This part spans an instrument's cabinet from front to back and carries a stereo microscope that hangs out over the work. The picture must not shake.

Positions are y (back) and z (up) in mm, on the middle plane:

- Rear post: level top at z 181.3, y 268 to 298, with M4 threads at y 275 and 292
- Front panel: 3 mm sheet leaning back 22 degrees, its face passing through (20, 84.5). At 93.5 up the face there is a 5 mm dowel, with an M2 screw 8.5 to each side; a nut plate lies behind.
- Microscope bracket: 29 wide, on a seat that rises 19 degrees towards the front from (130, 192), held by two M5 screws 52 and 70 up the slope
- Sheet covers with their tops at z 181 slide in underneath from both sides
- Load: 19 N at y -117

Yearly need: 100.

The load hangs 172 mm in front of the dowel, so the front end is pressed down with about 33 N and the rear end pulled up with 14 N. Strength is no issue: behind the ramp the bar is 29 x 10.7 mm and sees 14 x 153 / 553 = 4 MPa. Stiffness matters more. The microscope sinks by less than 0.2 mm, which is steady and is focused out.

I mill it in one piece from 6061, its outline cut lying on one side, so bar, ramp and front tab have no joints that could work loose. The ramp thickens towards the front, where the bending is greatest and the M5 threads need 14 mm of depth. A 60 mm radius leads into it.

The tab is 9.5 mm thick and lies flat on the panel. Its dowel hole takes the weight, as two M2 screws should only clamp. Screw heads are sunk at both ends, and the whole is painted.

The model, in build123d:

```python
"""Bridge. A bar over the covers, with a ramp for the microscope bracket and a tab down the front panel."""

import math
from build123d import *

UP = (0, 0, 1)
DOWN = (0, 0, -1)
RIGHT = (1, 0, 0)
SIDES = (-1, 1)
CUT = Mode.SUBTRACT
CLEAR = {2: 2.4, 3: 3.4, 4: 4.5, 5: 5.5}  # clearance holes
COUNTERBORE = {2: 4.2, 3: 6.5, 4: 8, 5: 10}
CABINET_TOP = 181
PANEL_FOOT = (20, 84.5)
PANEL_LEAN = 22
PANEL = Location((0, *PANEL_FOOT), (90 - PANEL_LEAN, 0, 0))  # x across, y up the panel, z out of its face
BRIDGE_HALF, BRIDGE_TOP, BRIDGE_END, BRIDGE_SCREW_Y, BRIDGE_SINK = 14.5, 192, 298, (275, 292), 4.5
COVER_PLAY = 0.3
BRIDGE_UNDER = CABINET_TOP + COVER_PLAY
RAMP_FOOT, RAMP_ANGLE, RAMP_LENGTH, BRIDGE_THROAT, TAB_TOP = 130, 19, 84, (48.5, 205), 116
RAMP_SCREWS = (52, 70)
TAB_T, TAB_FOOT, TAB_ROUND, TAB_SCREW_UP, TAB_SCREW_HALF, TAB_GRIP = 9.5, 85, 2.5, 93.5, 8.5, 7
TAB_DOWEL = (5, 14)


def aim(at, way):
    """The place whose z axis points along way."""
    return Plane(Vector(at), z_dir=Vector(way)).location


def boss(d, at, way, length, mode=Mode.ADD):
    with Locations(aim(at, way)):
        Cylinder(d / 2, length, align=(Align.CENTER, Align.CENTER, Align.MIN), mode=mode)


def drill(d, at, way, depth):
    boss(d, at, way, depth, CUT)


def counterbore(size, seat, way, grip, depth):
    """A cap screw's hole: grip long from the head's seat along way, and depth for the head behind it."""
    drill(CLEAR[size], seat, way, grip)
    drill(COUNTERBORE[size], seat, -Vector(way), depth)


def outline(points, plane=Plane.XY):
    """A sketch through corners (u, v), or (u, v, radius) where they are round."""
    with BuildSketch(plane) as sketch:
        Polygon(*[p[:2] for p in points], align=None)
        for u, v, radius in (p for p in points if len(p) == 3):
            fillet(sketch.vertices().sort_by_distance((u, v, 0))[0], radius)
    return sketch.sketch


def profile(points, x, mode=Mode.ADD):
    """An outline in y and z, extruded from x[0] to x[1]."""
    extrude(outline(points, Plane.YZ.offset(x[0])), x[1] - x[0], dir=RIGHT, mode=mode)


def polar(radius, degrees):
    return radius * math.cos(math.radians(degrees)), radius * math.sin(math.radians(degrees))


def point(frame, *at):
    return (frame * Pos(*at)).position


def heading(frame, way):
    return point(frame, *way) - frame.position


def panel_yz(up, out):
    """y and z of a point that lies so far up the front panel and so far out of its face."""
    return tuple(point(PANEL, 0, up, out))[1:]


def ramp_yz(along, above=0):
    """y and z of a point so far up the bridge's ramp."""
    run, rise = polar(1, RAMP_ANGLE)
    return RAMP_FOOT - along * run + above * rise, BRIDGE_TOP + along * rise + above * run


PANEL_OUT = heading(PANEL, UP)
RAMP_UP = Vector(0, *polar(1, 90 - RAMP_ANGLE))

corner = (BRIDGE_UNDER - PANEL_FOOT[1]) / math.cos(math.radians(PANEL_LEAN))
with BuildPart() as bridge:
    profile([(BRIDGE_END, BRIDGE_UNDER), (BRIDGE_END, BRIDGE_TOP, 1.5), (RAMP_FOOT, BRIDGE_TOP, 60), (*ramp_yz(RAMP_LENGTH), 3), (*BRIDGE_THROAT, 8), (*panel_yz(TAB_TOP, TAB_T), 6),
             (*panel_yz(TAB_FOOT, TAB_T), 3), panel_yz(TAB_FOOT, 0), (*panel_yz(corner, 0), 4.5)], (-BRIDGE_HALF, BRIDGE_HALF))
    for y in BRIDGE_SCREW_Y:
        counterbore(4, (0, y, BRIDGE_TOP - BRIDGE_SINK), DOWN, BRIDGE_TOP - BRIDGE_UNDER, BRIDGE_SINK)
    with BuildSketch(Plane(PANEL)):
        with Locations((0, TAB_FOOT)):
            Rectangle(3 * BRIDGE_HALF, 2 * TAB_ROUND)
            RectangleRounded(2 * BRIDGE_HALF, BRIDGE_HALF, TAB_ROUND, align=(Align.CENTER, Align.MIN), mode=CUT)
    extrude(amount=TAB_T, mode=CUT)
    for side in SIDES:
        counterbore(2, point(PANEL, side * TAB_SCREW_HALF, TAB_SCREW_UP, TAB_GRIP), -PANEL_OUT, TAB_GRIP, TAB_T)
    drill(TAB_DOWEL[0], point(PANEL, 0, TAB_SCREW_UP, 0), PANEL_OUT, TAB_GRIP)  # its dowel takes the microscope's weight off the screws
    for along in RAMP_SCREWS:
        drill(5, (0, *ramp_yz(along)), -RAMP_UP, 14)

result = bridge.part
```
